Seals and holds a servo's lead where it leaves the case.

- Lead: three cores side by side, each 1.4 mm across, with 0.5 mm webs between them. It can be threaded through before its plug is fitted.
- Datum: the end wall's outer face at the case joint, mm.
- The wall is 2.55 thick. Its notch is open at the joint, 5.5 wide and 3.0 deep, with the lead's centre 1.6 below the joint. The shell and its gasket close the top.
- Inside, a pocket 8.2 wide backs the part; its rear wall is 3.95 in from the outer face and has a 4.8 wide gap for the lead.
- Users tug the lead and bend it in every direction.
- Hose water outside, some grease inside.
- 20,000 a year.

The part must seal by being squeezed and let the lead bend, so it is rubber; NBR stands the grease. Compression moulding suits the shape, with a side core for the wires.

The neck is 5.9 × 3.2 in a notch of 5.5 × 3.0, so it is squeezed by 0.2 mm at each side and below. About 0.9 mm of rubber surrounds the cores and is pressed on them. The hole follows the lead's own outline, webs included, because a plain oval would leave gaps between the cores.

The neck is 2.65 long for the 2.55 wall. Behind it a flange, 7.8 × 4.6 and 1.2 thick, can't pass the notch when the lead is tugged. It ends 0.1 mm short of the pocket's rear wall, which stops it being pushed in.

The flange holds the grommet, but friction alone wouldn't hold the lead in it. A squeeze of about 0.8 MPa on 29 mm² of lead, at a friction of 0.5, grips with some 12 N dry and less with grease, so a firm tug would slide the lead and pull on its connections inside. The lead is therefore glued into the hole along the flange and neck, 3.85 mm, with thin cyanoacrylate run in from the flange's end. This is done before the grommet goes into the notch, while the hole isn't squeezed and the glue can creep in. A metered drop keeps it out of the sleeve, which has to bend. Even at 1 MPa, a low figure for this glue on PVC and NBR, its 44 mm² hold the lead with 44 N. The rubber gives a little under such a tug, so the lead is left slack between the grommet and its connections. Whoever buys the lead is asked for cores with PVC insulation, as silicone doesn't take the glue.

Outside, a 5 mm sleeve tapers from 6.5 × 3.6 to 5.9 × 3.2. It covers the notch's edges and spreads the lead's bend.

The part in CadQuery (millimetres):

```python
"""Grommet. The origin is on the wall's outer face at the lead's centre, 1.6 below the joint; +X runs into the case and +Z toward the joint."""

import cadquery as cq

WALL = 1.6
NEST_PLAY = 0.05  # WALL, NEST_PLAY and LIP_T add up to the 2.55 wall at the notch
LIP_T = 0.9
WIRE_D = 1.4
WIRE_WEB = 0.5
GROMMET_L, GROMMET_ROOT, GROMMET_TIP = 5, (6.5, 3.6), (5.9, 3.2)
GROMMET_NECK = (5.9, 3.2)
GROMMET_FLANGE = (7.8, 4.6)
GROMMET_FLANGE_T = 1.2
GROMMET_NECK_L = WALL + NEST_PLAY + LIP_T + 0.1


def wire_slot():
    """The flat lead's section: three cores and the webs between them."""
    return (
        cq.Sketch()
        .rect(2 * WIRE_D, WIRE_WEB)
        .push([(-WIRE_D, 0), (0, 0), (WIRE_D, 0)])
        .circle(WIRE_D / 2)
        .reset()
        .clean()
    )


def rounded_rect(width, height):
    return cq.Sketch().rect(width, height).vertices().fillet(0.6).reset()


sleeve = (
    cq.Workplane("YZ")
    .placeSketch(
        rounded_rect(*GROMMET_TIP).moved(cq.Location(cq.Vector(0, 0, -GROMMET_L))),
        rounded_rect(*GROMMET_ROOT),
    )
    .loft()
)
neck = cq.Workplane("YZ").placeSketch(rounded_rect(*GROMMET_NECK)).extrude(GROMMET_NECK_L)
flange = (
    cq.Workplane("YZ")
    .workplane(offset=GROMMET_NECK_L)
    .placeSketch(rounded_rect(*GROMMET_FLANGE))
    .extrude(GROMMET_FLANGE_T)
)
# The lead is glued in here along the flange and neck, and stays free in the sleeve
lead = cq.Workplane("YZ").placeSketch(wire_slot()).extrude(2 * GROMMET_L, both=True)

result = sleeve.union(neck).union(flange).cut(lead)
```
